- Carries a 1.05 kg satellite antenna on top of a folding bracket, outdoors on a river float.
- Datum: midway between two upright arms, on their centreline; forward is positive.
- Arms: 24 mm wide, 3 mm thick, 84 mm apart inside and 199 mm tall from their pivots to the platform's top, with 12 mm more below the pivots. Each ends in a tenon 10 mm wide and 3 mm high. Joined for good.
- Antenna: 5/8-11 stud (15.9 mm), centred 13.5 mm forward, with a bolt head clamped from below.
- Beneath: another instrument's aerial, 18 mm under the platform.
- Sideways load: 50 N.
- Quantity: 100 a year.

Bending arms and platform from one strip would make a U 211 mm deep and only 90 wide, which strikes the press brake's punch. So this is a flat piece, laser cut from 3 mm aluminium 6061-T6 like the arms it is welded to, and coated after welding.

Notches in both ends, 10.6 mm wide and 3.3 deep, take the tenons with 0.3 mm of play and place the arms fore and aft for the welder. They don't set the arms' spacing, since they are open outward and their floors are 83.4 mm apart: an 84 mm spacer, with the arms clamped against it, does that during welding.

The antenna's hole is 16.2 mm, centred 13.5 mm forward. Its front edge then lies 21.6 mm forward, beyond the 18 mm shoulders, so the plate runs on forward there as a tab with a 54 mm base, which closes round the hole. The tab tapers to a round end, with a 6.6 mm hole 77 mm forward. The shoulders' corners, inner and outer, have 3 mm fillets.

The part in FreeCAD (millimetres):

```python
"""Bracket platform."""

from math import acos, atan2, cos, degrees, hypot, radians, sin
import FreeCAD as App
import Part
from FreeCAD import Vector

CLAMP_W = 82
PIVOT_X = 13.5
ARM_W = 24
BRACKET_T = 3
TENON_W, TENON_PLAY = 10, 0.3  # locates the arms for welding
SHOULDER_H, TAB_BASE, TAB_H, TAB_R = 18, 54, 77, 14
ANTENNA_HOLE = 16.2  # for a 5/8-11 UNC survey stud
TAB_HOLE = 6.6
M5_WASHER_T = 1
ARM_Y = CLAMP_W / 2 + M5_WASHER_T  # inside of the arms


def sind(angle):
    return sin(radians(angle))


def cosd(angle):
    return cos(radians(angle))


def polar(radius, angle):
    return Vector(radius * cosd(angle), radius * sind(angle), 0)


# Welded to the arms, since a U so deep would strike the brake's punch
half, side = ARM_W / 2, ARM_Y + BRACKET_T
reach = hypot(TAB_BASE / 2, TAB_H - SHOULDER_H)
touch = degrees(atan2(SHOULDER_H - TAB_H, TAB_BASE / 2) + acos(TAB_R / reach))
right = Vector(0, TAB_H, 0) + polar(TAB_R, touch)
left = Vector(-right.x, right.y, 0)
outline = Part.makePolygon([
    left,
    Vector(-TAB_BASE / 2, SHOULDER_H, 0),
    Vector(-side, SHOULDER_H, 0),
    Vector(-side, -half, 0),
    Vector(side, -half, 0),
    Vector(side, SHOULDER_H, 0),
    Vector(TAB_BASE / 2, SHOULDER_H, 0),
    right,
])
tab = Part.Arc(right, Vector(0, TAB_H + TAB_R, 0), left).toShape()
platform = Part.Face(Part.Wire(outline.Edges + [tab])).extrude(Vector(0, 0, BRACKET_T))

shoulders = [
    e for e in platform.Edges
    if abs(e.CenterOfMass.y - SHOULDER_H) < 0.01 and abs(e.CenterOfMass.z - BRACKET_T / 2) < 0.01
]
platform = platform.makeFillet(BRACKET_T, shoulders)

notch_x, notch_y = BRACKET_T + TENON_PLAY, TENON_W + 2 * TENON_PLAY
cuts = [
    Part.makeBox(2 * notch_x, notch_y, BRACKET_T, Vector(x - notch_x, -notch_y / 2, 0))
    for x in (-side, side)
]
# forward of the arms' centreline
cuts.append(Part.makeCylinder(ANTENNA_HOLE / 2, BRACKET_T, Vector(0, PIVOT_X, 0)))
cuts.append(Part.makeCylinder(TAB_HOLE / 2, BRACKET_T, Vector(0, TAB_H, 0)))

result = platform.cut(cuts)
Part.show(result)
```
